Two spring struts, one on each side, hold up the outer section of a lamp's arm. This pin carries their eyes on the arm's lower bar. Distances are from the bar's middle.

- Bar: 10 mm wide, with a 5.2 mm cross hole.
- On each side comes a spacer 12 mm long, 10 mm across with a 5.3 mm bore, and then a strut's eye, 8 mm wide with a 5.2 mm bore, centred 21 mm out.
- Each eye pulls square to the pin with up to 145 N, and swings on it whenever the arm moves.
- It is fitted from one side with the struts in place, and must come out again for repair.
- Indoor use, no lubrication; 20,000 a year.

Bending decides the steel. Each eye pulls 16 mm outside the bar's face, so the moment is 145 × 16 = 2.3 N m. In a 5 mm pin that makes 190 MPa, too close to the 235 of mild steel for a part that is loaded at every move. I use 23MnB4 bolt steel, cold headed, hardened and tempered, then zinc plated.

A flat head, 10 mm across and 1.8 high, holds the eye on one side. On the other a rolled groove, 4 mm in diameter, takes a standard E-clip, so the pin goes in from one side and comes out without damage.

Between head and groove there are 50.4 mm for a stack of 50. The 0.4 mm of play lets the eyes turn freely. A chamfer on the tip helps it through the five pieces.

The model, in CadQuery:

```python
"""Long cross pin, along z. z = 0 is the head's face against the eye, and the tip points up; the bar's middle is at z = 25.2."""

import cadquery as cq

BAR = 10
LONG_SPACER, STRUT_PIN_D = 12, 5  # a strut on each side of a section
EYE_W = 8
CLIP_GROOVE = 4
CLIP_T = 0.7
PIN_END = 2.2
CROSS_HEAD_D, CROSS_HEAD_H = 10, 1.8
OUTER_Y = BAR / 2 + LONG_SPACER + EYE_W / 2

LONG_GRIP = 2 * OUTER_Y + EYE_W + 0.4


def clip_end(z):
    """Corners of a pin's end, from the groove for its E-clip onward."""
    r = STRUT_PIN_D / 2
    return [
        (r, z),
        (CLIP_GROOVE / 2, z),
        (CLIP_GROOVE / 2, z + CLIP_T + 0.05),
        (r, z + CLIP_T + 0.05),
        (r, z + PIN_END - 0.3),
        (r - 0.3, z + PIN_END),
        (0, z + PIN_END),
    ]


grip = LONG_GRIP

pin = (
    cq.Workplane("XZ")
    .polyline(
        [
            (0, -CROSS_HEAD_H),
            (CROSS_HEAD_D / 2, -CROSS_HEAD_H),
            (CROSS_HEAD_D / 2, 0),
            (STRUT_PIN_D / 2, 0),
        ]
        + clip_end(grip)
    )
    .close()
    .revolve(360, (0, 0), (0, 1))
    .faces("<Z")
    .edges()
    .fillet(1)
)

result = pin
```
